- Sits between a servo motor's shaft and its ring magnet: centres the magnet, passes on its torque and closes its magnetic circuit.
- Shaft: seat 16.04 mm across, from a 19 mm collar (datum) to a bearing 20 mm further on.
- Magnet: sintered NdFeB ring, bore 33, outside 39, 18 mm long, starting at the datum. It has eight poles, is brittle and hardly grows with heat.
- Torque up to 1.82 N m, reversing; up to 5000 rpm.
- From 20 °C in assembly to about 100 °C in use.
- Inertia should stay low.
- 20,000 a year.

The magnet's field stands still in the rotor, so solid soft steel will do and no sheets are needed. Free-cutting 11SMnPb30 is turned, bored and reamed from bar. The 16 mm bore gives a 0.04 mm press on the shaft.

Heat is the real problem. Over 80 K the steel grows about 33 × 80 × 12e-6 = 0.03 mm more than the magnet, and a tight ring could crack. Two lands at the ends therefore measure 32.9 mm, with 0.1 mm of play in the bore. They centre the ring and stay free of it when hot.

Between them the core drops to 32.6 mm, a bed for silicone adhesive 0.2 mm thick, which gives as the steel grows. Peak torque is 1820 / 16.5 = 110 N at the joint. Even with half of the bed covered, that is about 0.15 MPa. The core is 18 mm long, like the magnet; more would only add inertia.

The part in CadQuery (millimetres):

```python
"""Rotor core. Two dry lands centre the magnet. The bed between them takes four beads of silicone adhesive, which give as the hot steel grows inside the ring."""

import cadquery as cq

STACK_FROM = 14
STACK_TO = 32
LEAD_IN = 0.4
CORE_SEAT_D = 16
MAGNET_BORE = 33
MAGNET_PLAY = 0.05
CORE_LAND = 1.5
GLUE_LINE = 0.2

CORE_L, LAND_R, BED_R = STACK_TO - STACK_FROM, MAGNET_BORE / 2 - MAGNET_PLAY, MAGNET_BORE / 2 - GLUE_LINE
CORE_BED = [(LAND_R, CORE_L - CORE_LAND), (BED_R, CORE_L - CORE_LAND - 0.5), (BED_R, CORE_LAND + 0.5), (LAND_R, CORE_LAND)]

core = (
    cq.Workplane("XZ")
    .polyline([(CORE_SEAT_D / 2, 0), (CORE_SEAT_D / 2, CORE_L), (LAND_R, CORE_L), *CORE_BED, (LAND_R, 0)])
    .close()
    .revolve(360, (0, 0, 0), (0, 1, 0))
    .faces("<Z or >Z")
    .edges()
    .chamfer(LEAD_IN)
)

result = core
```
